Background: the iron core of a six-pole magnet rotor is 80 mm long. It carries flux between the magnets and passes their torque to the shaft.

Requirements:
- Shaft seat 25.05 mm, knurled; the core is pressed on as one bonded pack.
- Magnets: arcs of 26 mm inside radius, 3 mm thick, 50° wide and 20 mm long, glued on at a pitch of 60°. They must sit within about 0.1 mm of their place without a jig.
- Four rows of magnets, each turned 5° further than the row before
- One kind of sheet for all rows, lined up in stacking by two fixed pins
- Peak torque 14 N m at the whole core, 4000 rpm
- Air gap of 0.5 mm outside the band that holds the magnets, so rim and bore must run true
- 5,000 rotors a year

I stamp the sheets from 0.5 mm M400-50A, 160 to a core. A compound die cuts bore and rim in one stroke, which keeps them true to each other.

The rim is 51.9 mm across and leaves 0.05 mm for glue under the magnets. Neighbouring magnets stand 10° apart, 4.5 mm at their inner edge. A rib 4.3 mm wide fills each gap with about 0.1 mm to spare on either side. It rises only about 1 mm, a third of the magnet's thickness, so little flux leaks through it.

The rows need a 5° step. Turning each row's sheets by 65°, one pole plus the step, gives the same pattern of ribs. Four pairs of 4 mm holes on a 19.5 mm radius are spaced to match, so after each turn the next pair drops on the two pins. One die then makes all four rows.

The model, in FreeCAD:

```python
"""Rotor lamination."""

from math import cos, radians, sin, sqrt

import FreeCAD as App
import Part
from FreeCAD import Vector

SHEET_T = 0.5
SLOTS = 18
POLES = 6
SLOT_ANGLE = 360 / SLOTS
CORE_BORE, CORE_D, CORE_HOLE_D, CORE_HOLE_R = 25, 51.9, 4, 19.5
POLE_RIB_W, POLE_RIB_TOP, POLE_RIB_R = 4.3, 27, 0.3  # ribs between the magnets locate them within 0.1
MAGNET_ROWS = 4
STAGGER = SLOT_ANGLE / MAGNET_ROWS  # the rows are skewed by one slot against cogging
ROW_TURN = 360 / POLES + STAGGER  # each row's sheets are turned so far, which brings their next pair of holes onto the two stacking pins


def polar(radius, angle):
    return Vector(radius * cos(radians(angle)), radius * sin(radians(angle)), 0)


def pole_outline():
    """One rib along +x, and the core's arc from it to the next rib."""
    y = POLE_RIB_W / 2
    root = sqrt(CORE_D ** 2 - POLE_RIB_W ** 2) / 2
    x, r = POLE_RIB_TOP, POLE_RIB_R
    bend = r * (1 - sqrt(0.5))
    next_root = App.Rotation(Vector(0, 0, 1), COIL_SPAN).multVec(Vector(root, -y, 0))
    return [
        Part.LineSegment(Vector(root, -y, 0), Vector(x - r, -y, 0)).toShape(),
        Part.Arc(Vector(x - r, -y, 0), Vector(x - bend, -y + bend, 0), Vector(x, -y + r, 0)).toShape(),
        Part.LineSegment(Vector(x, -y + r, 0), Vector(x, y - r, 0)).toShape(),
        Part.Arc(Vector(x, y - r, 0), Vector(x - bend, y - bend, 0), Vector(x - r, y, 0)).toShape(),
        Part.LineSegment(Vector(x - r, y, 0), Vector(root, y, 0)).toShape(),
        Part.Arc(Vector(root, y, 0), polar(CORE_D / 2, COIL_SPAN / 2), next_root).toShape(),
    ]


COIL_SPAN = 360 / POLES
CORE_HOLES = [polar(CORE_HOLE_R, side - ROW_TURN * row) for row in range(MAGNET_ROWS) for side in (0, 180)]

edges = []
for pole in range(POLES):
    for edge in pole_outline():
        edges.append(edge.rotated(Vector(0, 0, 0), Vector(0, 0, 1), COIL_SPAN * (pole + 0.5)))

lamination = Part.Face(Part.Wire(edges)).extrude(Vector(0, 0, SHEET_T))
lamination = lamination.cut(Part.makeCylinder(CORE_BORE / 2, SHEET_T + 2, Vector(0, 0, -1)))
for place in CORE_HOLES:
    lamination = lamination.cut(Part.makeCylinder(CORE_HOLE_D / 2, SHEET_T + 2, place - Vector(0, 0, 1)))

result = lamination
Part.show(result)
```
